A wave spring, 41.6 mm outside and 35 mm inside, sits in the 42 mm bore of a seal housing and preloads a bearing upward with up to 95 N. We need the part that keeps it there.

Datum: the housing's lower face, z = 0, up positive. That face has four M3 threads, 7 mm deep, on a 51 mm circle at 45°. The spring bears down at z = 0.

A 22.6 mm shaft turns through the middle; a sleeve round it, 30 mm outside, turns too and ends at z = 0. Below, a turning cup with a 60 mm bore closes in: its rim reaches z = −1.5 and its floor is at z = −6. Everything, screw heads included, must clear it. The place is dry, in air. Quantity: 300 a year.

The load is small, 95/4 = 24 N per screw, so a flat ring is enough. It is laser-cut from 2 mm 5052 sheet, with no further machining.

The cup decides the thickness. M3 cap heads are 3 mm high, so under a 2 mm plate they end at z = −5, 1 mm above the turning floor. A 3 mm plate would bring them into contact. The plate itself dips inside the cup's rim, so its outside is 58 mm, 1 mm clear all round.

The 34 mm bore is just smaller than the spring's inside, so the spring rests on metal over its whole width, and it stays 2 mm outside the sleeve and 5.7 mm off the shaft. Four 3.4 mm holes lie on the 51 mm circle, with 1.8 mm of metal outside them.

CAD program (OpenSCAD, mm):

```openscad
// Bearing retainer. Here z = 0 is its lower face; the housing's lower face, the brief's datum, is at z = 2.

$fn = 96;

CLEARANCE = 3.4;  // M3
RETAINER_D = 58;
RETAINER_BORE = 34;
RETAINER_T = 2;
RETAINER_CIRCLE = 51;

module on_circle(d, count, start = 0) {
    for (k = [0 : count - 1])
        rotate(start + 360 * k / count)
            translate([d / 2, 0])
                children();
}

module retainer() {
    linear_extrude(RETAINER_T)
        difference() {
            circle(d = RETAINER_D);
            circle(d = RETAINER_BORE);
            on_circle(RETAINER_CIRCLE, 4, 45)
                circle(d = CLEARANCE);
        }
}

retainer();
```
